- Seals a removable nozzle panel to the steel frame of an air shower's side cabinet, so that filtered air at about 545 Pa leaves only by the nozzles.
- Sizes run from the panel's bottom edge and centre line. The panel is 660 mm wide and 1033 mm high. The frame's opening is 624 mm wide and reaches from 21 to 996 mm up.
- M4 screws sit 12 mm up at ±75 and ±225 mm, and at ±321 mm across, 144 and 384 mm up. Round each is a spacer, 7 mm across and 2.8 mm long, which sets the gap. The gasket must hold the spacers while the panel is carried.
- Hooks alone hold the top edge, so the seal may push back with only about 0.2 N per mm.
- The panel comes off at each filter change, and the gasket stays on it.
- Wiped with 70% isopropanol.
- 600 a year.

The seal has to fill a fixed 2.8 mm gap without bowing a panel that has no screws along its top. I use 4 mm closed-cell EPDM sponge, which the gap squeezes by 30%. It stands isopropanol, and its adhesive back keeps it on the panel.

The strip is 8 mm wide. The sponge gives 25 kPa at 25% and about 28 kPa at 30%, so the strip pushes back with 8 x 0.028 = 0.22 N per mm, and one twice as wide would double that. Its inner edge lies 1 mm back from the opening, so no sponge hangs into it.

The screws fall on the strip's outer edge, so each gets an ear 15 mm square. A 6.5 mm hole grips the 7 mm spacer, and 4.75 mm of sponge is left between hole and inner edge, so air can't reach the screw.

A steel-rule die cuts the whole frame in one piece, which leaves no joints at the corners to leak.

The model, in CadQuery:

```python
"""Nozzle panel gasket. The origin is the panel's middle, 516.5 above its bottom edge; x runs across, y up, z from panel to frame.
The heights in the constants count from the ground, 616 below the panel's bottom edge."""

import cadquery as cq

FOAM = 4  # gaskets of closed-cell EPDM sponge, 25 kPa at 25%, free
SPACER_D, SPACER_GRIP = 7, 0.5  # pushed into the gaskets, round each panel screw
SEAM = 2
UPPER_SEAM_Z, LOWER_SEAM_Z = 1650, 615
PANEL_W = 660
BAY_W = 624  # passes the 610 filter
NOZZLE_PANEL, NOZZLE_BAY = (LOWER_SEAM_Z + SEAM / 2, UPPER_SEAM_Z - SEAM / 2), (637, 1612)
EDGE_SCREW_Y = (PANEL_W + BAY_W) / 4
NOZZLE_SCREWS = [(y, 628) for y in range(-225, 226, 150)] + [(y, z) for y in (-EDGE_SCREW_Y, EDGE_SCREW_Y) for z in (760, 1000)]
GASKET_W, GASKET_SETBACK, GASKET_EAR = 8, 1, 15  # a strip round each opening, which pushes back with 0.22 N a mm, and an ear round each screw


def middle(span):
    return (span[0] + span[1]) / 2


def wall_gasket(span, screws, bay_width, bays):
    """Runs round one opening, or a column of them, behind the panel that covers span."""
    reach, rim = (bays[0][0], bays[-1][1]), 2 * (GASKET_SETBACK + GASKET_W)
    ears = [(y, z - middle(span)) for y, z in screws]
    body = (
        cq.Workplane("XY")
        .center(0, middle(reach) - middle(span))
        .rect(bay_width + rim, reach[1] - reach[0] + rim)
        .extrude(FOAM)
    )
    for bay in bays:
        body = body.cut(
            cq.Workplane("XY")
            .center(0, middle(bay) - middle(span))
            .rect(bay_width + 2 * GASKET_SETBACK, bay[1] - bay[0] + 2 * GASKET_SETBACK)
            .extrude(FOAM)
        )
    return (
        body.union(cq.Workplane("XY").pushPoints(ears).rect(GASKET_EAR, GASKET_EAR).extrude(FOAM))
        .edges("|Z")
        .fillet(2)
        .cut(cq.Workplane("XY").pushPoints(ears).circle((SPACER_D - SPACER_GRIP) / 2).extrude(FOAM))
    )


result = wall_gasket(NOZZLE_PANEL, NOZZLE_SCREWS, BAY_W, [NOZZLE_BAY])
```
